Above a robot's suction plate we need a cover that also carries the load: the arm's stem bolts to its top, the plate hangs below. Take the stem's axis as centre.

On top, the stem's flange has a 31.5 mm pilot standing 3.5 mm down, and four M6 x 16 screws on a 50 mm circle through 8 mm of flange. Below, the plate offers M6 threads at x = ±135, y = ±70 mm. On it stand two ejectors of 90 x 32 mm, 24 high, centred at x = ±68; a vacuum switch 22 high and 20 across at (-68, 50); and a sensor 14 high at (0, 55). Leads and air come down the stem. Exhaust leaves sideways by two M12 x 1 silencers, and four spare M10 x 1 ports are wanted on top. The carton weighs 25 kg, its centre is 245 mm below the stem's flange, and it may tilt by 25°. Every gram hangs at the arm's end. 200 a year.

A tilted carton bends the stem joint with 245 N × sin 25° × 0.245 m = 25 N m, about 560 N on the most loaded M6 when the tilt runs across a diagonal, with its share of the weight. So the metal belongs under the stem and in the corners, and little elsewhere.

The housing is milled from 6061-T6 plate, 290 x 160 x 37 mm. Its roof is 8 mm thick in a band 72 mm wide under the stem, which matches the 8 mm that the screws reach in. Beyond the band the roof is 3 mm, as are the side walls. Four corner posts, 20 mm square, take the long M6 screws to the plate, with their heads sunk 10 mm.

Inside, 29 mm of height under the band clears the 24 mm ejectors. The pocket's corners are rounded by 8.25 mm, so a 16 mm cutter can clear it quickly.

The silencers screw into one end wall, and the spare ports lie in the thin roof. Both have only three turns of fine thread, enough for light fittings.

The model, in CadQuery:

```python
"""Gripper housing."""

import cadquery as cq

CLEAR = {2: 2.4, 2.5: 2.9, 3: 3.4, 4: 4.5, 5: 5.5, 6: 6.6, 8: 9, 10: 11, 12: 13.5, 16: 17.5}
LEAD_IN = 0.5
EDGE = 0.3
TOOL_SCREW_M, TOOL_SCREW_COUNT, TOOL_SCREW_CIRCLE, TOOL_SCREW_START = 6, 4, 50, 45
TOOL_RECESS_D = 31.5
HOUSING_L, HOUSING_W, HOUSING_H, HOUSING_WALL, HOUSING_ROOF, HOUSING_POST, HOUSING_CORNER = 290, 160, 37, 3, 8, 20, 3
HOUSING_BAND, HOUSING_SKIN = 72, 3  # the roof is thick only under the stem
HOUSING_SCREW_HEAD = 10
POCKET_CORNER = 8.5
ROOF_PLUG_AT = [(sx * 50, sy * 42) for sx in (-1, 1) for sy in (-1, 1)]  # spare ports in the housing
SILENCER_D, SILENCER_Y, SILENCER_Z = 12, (-42, 42), 16


def counterbore_d(m):
    return {2: 4.3, 2.5: 5, 3: 6, 4: 7.6, 5: 9.5, 6: 11, 8: 15, 10: 18, 12: 20}[m]


def housing_pocket(depth, band=0):
    posts = (
        cq.Workplane("XY")
        .rarray(HOUSING_L, HOUSING_W, 2, 2)
        .rect(2 * HOUSING_POST, 2 * HOUSING_POST)
        .extrude(depth)
    )
    pocket = (
        cq.Workplane("XY")
        .rect(HOUSING_L - 2 * HOUSING_WALL, HOUSING_W - 2 * HOUSING_WALL)
        .extrude(depth)
        .cut(posts)
    )
    if band:
        pocket = pocket.cut(cq.Workplane("XY").rect(band, HOUSING_W).extrude(depth))
    return pocket.edges("|Z").fillet(POCKET_CORNER - 0.25)


housing = (
    cq.Workplane("XY")
    .rect(HOUSING_L, HOUSING_W)
    .extrude(HOUSING_H)
    .edges("|Z")
    .fillet(HOUSING_CORNER)
    .faces(">Z")
    .edges()
    .chamfer(EDGE)
    .cut(housing_pocket(HOUSING_H - HOUSING_ROOF))
    .cut(housing_pocket(HOUSING_H - HOUSING_SKIN, HOUSING_BAND))
)

housing = (
    housing.copyWorkplane(cq.Workplane("XY", origin=(0, 0, HOUSING_H)))
    .pushPoints([(0, 0)])
    .cskHole(TOOL_RECESS_D, TOOL_RECESS_D + 2 * LEAD_IN, 90)
    .polarArray(TOOL_SCREW_CIRCLE / 2, TOOL_SCREW_START, 360, TOOL_SCREW_COUNT)
    .hole(TOOL_SCREW_M)
    .pushPoints(ROOF_PLUG_AT)
    .hole(10)  # M10 x 1
    .rarray(HOUSING_L - HOUSING_POST, HOUSING_W - HOUSING_POST, 2, 2)
    .cboreHole(CLEAR[6], counterbore_d(6), HOUSING_SCREW_HEAD)
)

housing = (
    housing.copyWorkplane(cq.Workplane("YZ", origin=(HOUSING_L / 2, 0, 0)))
    .pushPoints([(y, SILENCER_Z) for y in SILENCER_Y])
    .hole(SILENCER_D, HOUSING_WALL + 1)
)

result = housing
```
